Design the plate that lets a prosthetic thumb click into two positions. It lies on an aluminium ledge of the palm and stays still, while a spring ball travels over it.

From the thumb's upright swing axis:
- a 3 mm pin stands on the axis itself;
- a 2 mm dowel stands in the ledge at radius 8 mm, at −29°;
- the ledge ends 8.7 mm away toward −90°, in a straight edge with a gap beyond it;
- the ball, 3.5 mm across with 1 mm of stroke, runs at radius 14 mm and must rest at 5° and at −63°.

The plunger's nose passes 1.1 mm above the ledge. Its spring presses with 19 N extended and 28 N pushed in. Each position should hold against about 0.4 N m, and the ball must stay on the plate all the way between them. The wearer swings the thumb many times a day, on a little grease. Yearly need: 500.

The ball would soon groove the aluminium ledge, so the track is a separate plate of 420, which can be hardened. It is laser cut, reamed and countersunk first, then hardened.

With 1.1 mm of height, a thickness of 1 mm leaves 0.1 mm under the plunger's nose. Each seat is a 2 mm hole countersunk at 90° to 2.8 mm. The ball touches the cone on a circle of 3.5 × sin 45° = 2.5 mm, inside the countersink, so it rests on a face and not on an edge. Seated, the spring gives about 21 N: on a 45° flank 21 × 14 = 0.29 N m, and about 0.4 with friction.

The outline joins the pin hole and both seats, with a radius of 2.6 mm round each centre. Its outer edge bulges to radius 16 mm between the seats, which keeps at least 1.7 mm outside the ball's path. Both pin holes have 0.06 mm of play, and the dowel stops the plate from turning.

The seat at −63° lies 14 × sin 63° − 8.7 = 3.8 mm beyond the ledge's edge, where the ball's 21 N would tip a loose plate with 80 N mm. So the plate is bonded to the ledge with retaining compound, before the track is greased. The bond has to hold down only 80 / 8.7 = 9 N at the axis. At the edge the plate is 12 mm wide and bends at 6 × 80 / (12 × 1²) = 40 MPa, which is little for hardened 420.

The model, in FreeCAD:

```python
"""Detent plate. Its origin lies on the swing axis."""

import math
import FreeCAD as App
import Part
from FreeCAD import Vector

PIN_D = 2
OPPOSED = 5
SWING = 68
PIVOT_D = 3
DETENT_R = 14
DETENT_ANGLE = 10
DETENT_PLATE_T = 1
DETENT_HOLE = 2
DETENT_SEAT_D = 2.8
DETENT_RIM = 2.6
DETENT_PLAY = 0.06
PLATE_PIN_R = 8


def polar(r, angle):
    return r * math.cos(math.radians(angle)), r * math.sin(math.radians(angle))


def belt(*circles):
    """The face inside a belt that runs anticlockwise round circles (u, v, r)."""
    ways = [math.atan2(b[1] - a[1], b[0] - a[0]) - math.asin((b[2] - a[2]) / math.dist(a[:2], b[:2])) for a, b in zip(circles, circles[1:] + circles[:1])]
    bends = []
    for k, (u, v, r) in enumerate(circles):
        wrap = (ways[k] - ways[k - 1]) % math.tau
        bends.append([Vector(u + r * math.sin(ways[k - 1] + f * wrap), v - r * math.cos(ways[k - 1] + f * wrap), 0) for f in (0, 0.5, 1)])
    edges = []
    for (a, m, b), following in zip(bends, bends[1:] + bends[:1]):
        edges.append(Part.Arc(a, m, b).toShape())
        edges.append(Part.makeLine(b, following[0]))
    return Part.Face(Part.Wire(edges))


DETENT_ANGLES = (DETENT_ANGLE - OPPOSED, DETENT_ANGLE - OPPOSED - SWING)  # where the ball rests, with the thumb opposed to the fingers and beside them
PLATE_PIN = polar(PLATE_PIN_R, sum(DETENT_ANGLES) / 2)


def detent_plate_face():
    """The ball rides on it from one seat to the other."""
    opposed, lateral = DETENT_ANGLES
    return belt((0, 0, DETENT_RIM), (*polar(DETENT_R, lateral), DETENT_RIM), (*polar(DETENT_R / 2, (opposed + lateral) / 2), DETENT_R / 2 + DETENT_RIM - 0.6), (*polar(DETENT_R, opposed), DETENT_RIM))


def through(at, size):
    return Part.makeCylinder(size / 2, DETENT_PLATE_T + 2, Vector(*at, -1))


def seat(at):
    """A hole with a 90 degree countersink at the top."""
    sink = (DETENT_SEAT_D - DETENT_HOLE) / 2
    drill = Part.makeCylinder(DETENT_HOLE / 2, DETENT_PLATE_T - sink + 1, Vector(*at, -1))
    mouth = Part.makeCone(DETENT_HOLE / 2, DETENT_SEAT_D / 2, sink, Vector(*at, DETENT_PLATE_T - sink))
    return drill.fuse(mouth)


def detent_plate_holes():
    seats = [seat(polar(DETENT_R, a)) for a in DETENT_ANGLES]
    return [through((0, 0), PIVOT_D + DETENT_PLAY), through(PLATE_PIN, PIN_D + DETENT_PLAY), *seats]


plate = detent_plate_face().extrude(Vector(0, 0, DETENT_PLATE_T))
for h in detent_plate_holes():
    plate = plate.cut(h)

result = plate
Part.show(result)
```
